Design the single-use body that holds 96 watery samples of 1.8 mL in square wells, pipetted to the last drop, 500,000 a year, at most 46 mm high and 110 g. About one common centre, it fits nests made for a foot of 127.76 x 85.48 mm, with a foot flange 2.41 mm high and at least 1.27 mm wide, carries 12 x 8 wells at 9 mm pitch whose 8.3 mm square mouths (corner radius 0.7 mm) take 3 mm mat plugs or 0.2 mm foil, and stacks on its own kind, bare or foil-sealed, with under 0.5 mm of sideways movement. A centrifuge loads it with 6 kN, carried by the foot's edge alone while the wells hang clear of the floor, a sealer presses the mouths with 1.5 kN, and it must survive -80 °C, an empty autoclave cycle at 121 °C, ethanol and dilute bleach.

The 8.3 mm mouths leave 0.7 mm between wells, so neighbours share walls in one injection moulding. Medical polypropylene stands the autoclave and chemicals and keeps the mass to 95 g; impact at -80 °C needs a test.

Wells 39 mm deep hold 2.37 mL to the brim, which leaves air over the sample. Their round bottoms gather the last drop under the tip and hang 1.6 mm above the floor.

The 6 kN must therefore reach the foot sideways. Twenty-eight drafted webs, 0.8 to 1.5 mm thick, carry it to a skirt of 1.0 to 1.3 mm. Small spots may yield, so spin-test it.

A rebate 0.8 mm deep inside the foot takes the deck below with 0.14 mm of play a side. The skirt's 1 degree of outside draft makes the deck small enough for this, while the skirt's base still overlaps the foot by 0.5 mm.

Rims 0.5 mm above the deck take the sealer alone.

CAD program (FreeCAD, mm):

```python
"""Plate."""

import FreeCAD as App
import Part
from FreeCAD import Vector
from math import atan2, cos, degrees, radians, sin, tan

LENGTH, WIDTH, FOOT_R = 127.76, 85.48, 2.2
FLANGE_H = 2.41
REBATE_H, STACK_PLAY = 0.8, 0.15  # inside the flange: takes the deck of the plate below in a stack
STEP_R = 0.3  # in both corners where the skirt meets the foot
SKIRT_L, SKIRT_W, SKIRT_R = 124.5, 82.3, 1.8  # body of an SBS plate
SKIRT_DRAFT = 1  # outside: the deck, and so the rebate, is smaller than the skirt's base, which stands on the foot
DRAFT = 0.5  # on every other upright face
WALL = 1.3  # the deck, and the skirt at its base
DECK_Z, EDGE_R = 41.0, 0.4
KEY, KEY_Z = 5.0, 21.0  # cut corner at H1, and the height of its ledge
MARK_R, MARK_X, MARK_DEPTH = 2.0, -57.5, 0.2  # arrowhead sunk in the deck beside A1
COLUMNS, ROWS, PITCH = 12, 8, 9.0
GRID_L, GRID_W = (COLUMNS - 1) * PITCH, (ROWS - 1) * PITCH
COLUMN_X = [i * PITCH - GRID_L / 2 for i in range(COLUMNS)]
ROW_Y = [i * PITCH - GRID_W / 2 for i in range(ROWS)]
MOUTH, MOUTH_R = 8.3, 0.7  # takes a square-plug mat
RIM_H = 0.5  # the sealing rims stand over the deck
LAND, LEAD_IN = 0.5, 10  # flat top of a rim, and the angle that leads from it into a mouth
HEIGHT = DECK_Z + RIM_H
BLOCK_WALL, DOME_WALL = 1.2, 0.8  # outer wall of the edge wells, and the U bottoms
DOME_R, DOME_Z = 5.0, 1.6  # outside of a U bottom, and its clearance over the bench
FLARE = 15  # cone that leads from a dome into the square corners
FLOOR_Z = 9.5  # web between the domes
CREASE_R, CREASE_FLARE = 2.8, 22  # narrow land that blunts the crease between two domes
GATE_Z, GATE_PAD = 5.0, 5.5  # the gate, between the four middle domes
SCAR_D, SCAR_DEPTH, SCAR_POINT = 2.6, 0.2, 118  # dimple where the sprue is taken off
SIDE_RIBS = (-43.5, -29.5, -16, 0, 16, 29.5, 43.5)
END_RIBS = (-20, -11, 0, 11, 20)
RIB_T = 0.8  # at the lower edge
KNEE_X, KNEE_Y, RIB_SLOPE = 58.0, 37.5, 38  # where the ribs leave the rebate and climb to the wells
SLOPE = tan(radians(DRAFT))
CEILING_Z = DECK_Z - WALL
TAPER = 2 * tan(radians(SKIRT_DRAFT)) * (DECK_Z - FLANGE_H)
TOP_L, TOP_W = SKIRT_L - TAPER, SKIRT_W - TAPER
ORIGIN, X_AXIS, Z_AXIS = Vector(0, 0, 0), Vector(1, 0, 0), Vector(0, 0, 1)


def wedge(x, y, top_x, top_y, height):
    """A block on the XY plane with those half sizes at its foot and at its top."""
    block = Part.makeWedge(-x, 0, -y, -top_y, -top_x, x, height, y, top_y, top_x)
    return block.rotated(ORIGIN, X_AXIS, 90)


def standing(length, width, r, height, taper):
    """A prism on the XY plane with corners of radius r, narrowing by the taper up to its height."""
    inset = height * tan(radians(taper))
    x, y = length / 2 - r, width / 2 - r
    if r == 0:
        return wedge(x, y, x - inset, y - inset, height)
    parts = [
        wedge(x, y + r, x, y + r - inset, height),
        wedge(x + r, y, x + r - inset, y, height),
    ]
    for angle, cx, cy in ((0, x, y), (90, -x, y), (180, -x, -y), (270, x, -y)):
        centre = Vector(cx, cy, 0)
        corner = Part.makeCone(r, r - inset, height, centre, Z_AXIS, 90)
        parts.append(corner.rotated(centre, Z_AXIS, angle))
    return parts[0].multiFuse(parts[1:]).removeSplitter()


def hanging(length, width, r, top, low, taper=DRAFT):
    """A prism of that outline at the height top, narrowing by the taper down to low."""
    prism = standing(length, width, r, top - low, taper)
    return prism.rotated(ORIGIN, X_AXIS, 180).translated(Vector(0, 0, top))


def round_wells(wall):
    """Length, width and corner radius of the outline that lies so far outside the mouths of the edge wells."""
    return GRID_L + MOUTH + 2 * wall, GRID_W + MOUTH + 2 * wall, MOUTH_R + wall


def half_u(r, angle, top):
    """Half a U of radius r about a dome's centre: where its flare at that angle starts, and its rim at the height top."""
    centre, flare = DOME_Z + DOME_R, radians(angle)
    tangent = Vector(r * cos(flare), 0, centre - r * sin(flare))
    rim = Vector(tangent.x + (top - tangent.z) * tan(flare), 0, top)
    return tangent, rim


def bottom(inset, top):
    """A U bottom and its flare up to the height top, so far inside the dome's outer face."""
    r = DOME_R - inset
    tangent, rim = half_u(r, FLARE, top)
    bowl = Part.makeSphere(r, Vector(0, 0, DOME_Z + DOME_R), Z_AXIS, -90, -FLARE, 360)
    flare = Part.makeCone(tangent.x, rim.x, top - tangent.z, Vector(0, 0, tangent.z))
    return bowl.rotated(ORIGIN, Z_AXIS, 45).fuse(flare)


def keel(length):
    """A bar along a line of domes, which shows only as the lands in their creases."""
    tangent, rim = half_u(CREASE_R, CREASE_FLARE, FLOOR_Z)
    far_tangent, far_rim = Vector(-tangent.x, 0, tangent.z), Vector(-rim.x, 0, rim.z)
    arc = Part.Arc(far_tangent, Vector(0, 0, DOME_Z + DOME_R - CREASE_R), tangent).toShape()
    sides = Part.makePolygon([tangent, rim, far_rim, far_tangent])
    section = Part.Face(Part.Wire([arc] + sides.Edges))
    return section.translated(Vector(0, -length / 2, 0)).extrude(Vector(0, length, 0))


def scar():
    """The dimple in the gate pad."""
    dimple = Part.makeCylinder(SCAR_D / 2, SCAR_DEPTH, Vector(0, 0, GATE_Z))
    point = Part.makeCone(
        SCAR_D / 2, 0, SCAR_D / 2 / tan(radians(SCAR_POINT / 2)), Vector(0, 0, GATE_Z + SCAR_DEPTH)
    )
    return dimple.fuse(point)


def well():
    """The room in one well: 2.37 mL to the brim, 2.2 mL under foil, a working fill of 2.0 mL under a mat."""
    lip = PITCH - LAND
    room = hanging(MOUTH, MOUTH, MOUTH_R, HEIGHT, 0)
    room = room.common(bottom(DOME_WALL, HEIGHT))
    room = room.fuse(hanging(lip, lip, MOUTH_R + (lip - MOUTH) / 2, HEIGHT, CEILING_Z, LEAD_IN))
    return room.removeSplitter()


def well_block():
    """The outside of the 96 wells: a drafted block on 96 domes."""
    block = Part.makeBox(LENGTH, WIDTH, HEIGHT - FLOOR_Z, Vector(-LENGTH / 2, -WIDTH / 2, FLOOR_Z))
    # the seam of each flare points at the next dome inward, which hides it
    dome = bottom(0, FLOOR_Z)
    turned = dome.rotated(ORIGIN, Z_AXIS, 180)
    domes = [(dome if x < 0 else turned).translated(Vector(x, y, 0)) for x in COLUMN_X for y in ROW_Y]
    block = block.multiFuse(domes)
    block = block.common(hanging(*round_wells(BLOCK_WALL), HEIGHT, 0))
    bar = keel(GRID_W)
    block = block.multiFuse([bar.translated(Vector(x, 0, 0)) for x in COLUMN_X])
    bar = keel(GRID_L).rotated(ORIGIN, Z_AXIS, 90)
    block = block.multiFuse([bar.translated(Vector(0, y, 0)) for y in ROW_Y])
    block = block.fuse(Part.makeCylinder(GATE_PAD / 2, FLOOR_Z - GATE_Z, Vector(0, 0, GATE_Z)))
    return block.removeSplitter().cut(scar())


def ribs():
    """Seven ribs a side, five an end and four corner webs, from the outer wells out through the skirt."""
    root = RIB_T + 2 * SLOPE * (CEILING_Z - REBATE_H)
    corner = Vector(SKIRT_L / 2 - WALL, SKIRT_W / 2 - WALL, 0)
    run = corner - Vector((GRID_L + PITCH) / 2, (GRID_W + PITCH) / 2, 0)
    middle = corner - run * 0.5
    angle = degrees(atan2(run.y, run.x))
    side_rib = hanging(root, (WIDTH - GRID_W) / 2, 0, CEILING_Z, REBATE_H)
    end_rib = hanging((LENGTH - GRID_L) / 2, root, 0, CEILING_Z, REBATE_H)
    corner_web = hanging(run.Length + PITCH / 2, root, 0, CEILING_Z, REBATE_H)
    webs = []
    for i in (-1, 1):
        webs += [side_rib.translated(Vector(x, i * (GRID_W + WIDTH) / 4, 0)) for x in SIDE_RIBS]
        webs += [end_rib.translated(Vector(i * (GRID_L + LENGTH) / 4, y, 0)) for y in END_RIBS]
        for j in (-1, 1):
            web = corner_web.rotated(ORIGIN, Z_AXIS, i * j * angle)
            webs.append(web.translated(Vector(i * middle.x, j * middle.y, 0)))
    knee = standing(2 * KNEE_X, 2 * KNEE_Y, 0, 2 * FLOOR_Z, RIB_SLOPE)
    return Part.makeCompound(webs).cut(knee.translated(Vector(0, 0, REBATE_H)))


def cut_corner(inset):
    """What the key takes off the H1 corner, so far inside the skirt's outer face."""
    reach = KEY / 2 ** 0.5 + inset
    key = hanging(2 * reach, 4 * reach, 0, HEIGHT, KEY_Z - inset)
    return key.rotated(ORIGIN, Z_AXIS, 45).translated(Vector(-SKIRT_L / 2, -SKIRT_W / 2, 0))


def underside():
    """The open room under the deck, between skirt, ribs and wells."""
    room = standing(
        TOP_L + 2 * STACK_PLAY, TOP_W + 2 * STACK_PLAY, SKIRT_R - TAPER / 2 + STACK_PLAY, REBATE_H, SKIRT_DRAFT
    )
    room = room.makeFillet(STEP_R, [e for e in room.Edges if e.CenterOfMass.z > REBATE_H - 0.001])
    inside = standing(SKIRT_L - 2 * WALL, SKIRT_W - 2 * WALL, SKIRT_R - WALL, CEILING_Z - REBATE_H, DRAFT)
    room = room.fuse(inside.translated(Vector(0, 0, REBATE_H))).removeSplitter()
    room = room.cut(cut_corner(WALL))
    room = room.cut(ribs())
    return room.cut(well_block())


plate = standing(LENGTH, WIDTH, FOOT_R, FLANGE_H, DRAFT)
skirt = standing(SKIRT_L, SKIRT_W, SKIRT_R, DECK_Z - FLANGE_H, SKIRT_DRAFT)
plate = plate.fuse(skirt.translated(Vector(0, 0, FLANGE_H))).removeSplitter()
step = [
    e
    for e in plate.Edges
    if abs(e.CenterOfMass.z - FLANGE_H) < 0.001
    and abs(e.CenterOfMass.x) < SKIRT_L / 2 + 0.1
    and abs(e.CenterOfMass.y) < SKIRT_W / 2 + 0.1
]
plate = plate.makeFillet(STEP_R, step)
plate = plate.cut(cut_corner(0))
plate = plate.makeFillet(EDGE_R, [e for e in plate.Edges if e.CenterOfMass.z > DECK_Z - 0.001])
rim = standing(*round_wells(PITCH - MOUTH), RIM_H, LEAD_IN)
plate = plate.fuse(rim.translated(Vector(0, 0, DECK_Z))).removeSplitter()
arrowhead = [
    Vector(MARK_X + MARK_R * cos(radians(a)), GRID_W / 2 + MARK_R * sin(radians(a)), DECK_Z - MARK_DEPTH)
    for a in (0, 120, 240)
]
mark = Part.Face(Part.makePolygon(arrowhead + arrowhead[:1]))
plate = plate.cut(mark.extrude(Vector(0, 0, MARK_DEPTH)))
plate = plate.cut(underside())
room = well()
plate = plate.cut([room.translated(Vector(x, y, 0)) for x in COLUMN_X for y in ROW_Y])

result = plate.removeSplitter()
Part.show(result)
```
